At the outer end of an airship's tilting propeller arm, a gearbox bolts to a tube, and a drive shaft runs from one into the other. This part joins them and holds the shaft.

Datum: the tube's outer end, outward positive.
- Tube: 60 mm, bored 54.5 mm for 111 mm, with four 6.2 mm holes for M6 screws at −60 mm.
- Gearbox: face at +10 mm, bore 66 mm, four M5 threads on a 78 mm circle in line with the tube's holes. It holds oil, and turns the drive through a right angle, 1:1, to the propeller.
- Shaft: 20 mm, 36 N m, 3,000 rpm. A ball bearing 20 × 42 × 12 locates it both ways, from −4 to +8 mm. A needle bearing 26 × 20 steadies it at the far end.
- Lip seal 20 × 36 × 7; O-ring 63 × 2.
- Propeller thrust: 350 N, sideways at +60 mm.
- Eight a year.

Bearing seats, seal and both pilots must share one axis, or the gear at the shaft's end runs out of mesh. So one turned piece of 6061-T6 carries them all.

The spigot is 110 mm long. At the tube's end the thrust's moment is 350 × 60 = 21 N m, and the propeller's torque bends the joint square to that with 36 N m. The spigot takes both, √(21² + 36²) = 42 N m, as side pressure over its length, and it puts the needle bearing about 100 mm behind the ball bearing, which steadies the overhung gear.

The ball bearing sits in a 41.98 mm seat against a shoulder, and a circlip groove of 44.5 mm holds it from outside. Behind it a 36 mm bore takes the lip seal, so the bearing runs in the gearbox's oil and the tube stays dry. The 8 mm pilot, 65.95 mm across, centres the gearbox and has the O-ring's groove. The 10 mm flange has clearance holes for the M5 screws, which go in from the tube's side.

The part in FreeCAD (millimetres):

```python
"""Tube flange."""

import FreeCAD as App
import Part
from FreeCAD import Vector

HUB_X = 950
TILT_TUBE_X = (88, 890)
SPIGOT_D = 54.5
SPIGOT_PLAY = 0.05
FLANGE_SPIGOT = 110
TUBE_SCREWS_X = (124, 830)
NEEDLE_SEAT = 25.98
NEEDLE_W = 20
BORE_CLIP = (44.5, 1.85, 1.75)
BEARING_SEAT = 41.98
BEARING_W = 12
SHOULDER_D = 36
CASE_IN = 50
CASE_BORE = 66
CASE_PCD = 78
CASE_PILOT = 8
CASE_FLANGE_D = 88
TUBE_FLANGE_T = 10
TUBE_SEAL_X = 872
O_RING_GROOVE = (62.8, 2.5)
BEVEL_BACK = 52
CLEAR = {3: 3.4, 4: 4.5, 5: 5.5, 6: 6.6, 8: 9, 10: 11, 12: 12.5, 16: 17}


def ring_of(count, pcd, start=0):
    return [App.Placement(Vector(), App.Rotation(Vector(0, 0, 1), start + 360 * k / count))
            * App.Placement(Vector(pcd / 2, 0, 0), App.Rotation()) for k in range(count)]


ALONG_X = App.Placement(Vector(), App.Rotation(Vector(0, 1, 0), 90))


def half_section(outside, bore=(), start=0, edge=0.5):
    """Half the section of a turned piece along z, from steps (diameter, length) or tapers (from, to, length), with its corners broken."""
    def line(steps):
        z, points = start, []
        for *sizes, length in steps:
            points += [Vector(sizes[0] / 2, 0, z), Vector(sizes[-1] / 2, 0, z + length)]
            z += length
        return points
    outer = line(outside)
    inner = line(bore) or [Vector(0, 0, start), Vector(0, 0, outer[-1].z)]
    loop = outer + inner[::-1]
    loop = [p for p, q in zip(loop, loop[1:] + loop[:1]) if (p - q).Length > 1e-6]
    points = []
    for before, at, after in zip(loop[-1:] + loop, loop, loop[1:] + loop[:1]):
        a, b = at - before, after - at
        size = min(edge, a.Length / 3, b.Length / 3)
        square = a.cross(b).y < -0.99 * a.Length * b.Length
        if square and at.x and edge:
            points += [at - a * (size / a.Length), at + b * (size / b.Length)]
        else:
            points.append(at)
    return Part.Face(Part.makePolygon(points + points[:1]))


def make_disc(d, t, bore=0):
    disc = Part.makeCylinder(d / 2, t)
    if bore:
        disc = disc.cut(Part.makeCylinder(bore / 2, t + 2, Vector(0, 0, -1)))
    return disc


def hole(place, radius, depth):
    """A drilled hole's tool, going down from the placement along its -z."""
    return Part.makeCylinder(radius, depth, Vector(0, 0, -depth)).transformed(place.toMatrix())


CASE_FACE = HUB_X - CASE_IN
LOCATING_X = HUB_X - BEVEL_BACK - BEARING_W
FLANGE_START = TILT_TUBE_X[1] - FLANGE_SPIGOT
CASE_SCREWS = ring_of(4, CASE_PCD, 45)


def round_tube(x, d):
    """On a diameter d at x along a tilt tube, z outward."""
    return [place * App.Placement(Vector(0, 0, x), App.Rotation()) * ALONG_X for place in ring_of(4, d, 45)]


def o_ring_groove(middle):
    return make_disc(CASE_BORE + 2, O_RING_GROOVE[1], O_RING_GROOVE[0]).translated(Vector(0, 0, middle - O_RING_GROOVE[1] / 2))


FLANGE_BORE = 34


def make_tube_flange():
    """The outer end of a tilt tube: it carries the gearbox, the shaft's seal, and the two bearings that hold its gear in mesh.

    z runs outward along the tube from the airship's middle; the tube's outer end, the brief's datum, is at z = 890.
    """
    section = half_section([(SPIGOT_D - SPIGOT_PLAY, FLANGE_SPIGOT), (CASE_FLANGE_D, TUBE_FLANGE_T), (CASE_BORE - 0.05, CASE_PILOT)],
                           [(NEEDLE_SEAT, NEEDLE_W), (FLANGE_BORE, TUBE_SEAL_X - FLANGE_START - NEEDLE_W), (SHOULDER_D, LOCATING_X - TUBE_SEAL_X),
                            (BEARING_SEAT, CASE_FACE + CASE_PILOT - LOCATING_X)], start=FLANGE_START)
    flange = section.revolve(Vector(0, 0, 0), Vector(0, 0, 1), 360)
    flange = flange.cut(o_ring_groove(CASE_FACE + CASE_PILOT / 2))
    flange = flange.cut(Part.makeCylinder(BORE_CLIP[0] / 2, BORE_CLIP[1], Vector(0, 0, LOCATING_X + BEARING_W)))
    for place in CASE_SCREWS:
        face = App.Placement(Vector(0, 0, CASE_FACE), App.Rotation())
        flange = flange.cut(hole(place * face, CLEAR[5] / 2, TUBE_FLANGE_T))
    for place in round_tube(TUBE_SCREWS_X[1], SPIGOT_D):
        flange = flange.cut(hole(place, 3, SPIGOT_D / 2 - 5))
    return flange


result = make_tube_flange()
Part.show(result)
```
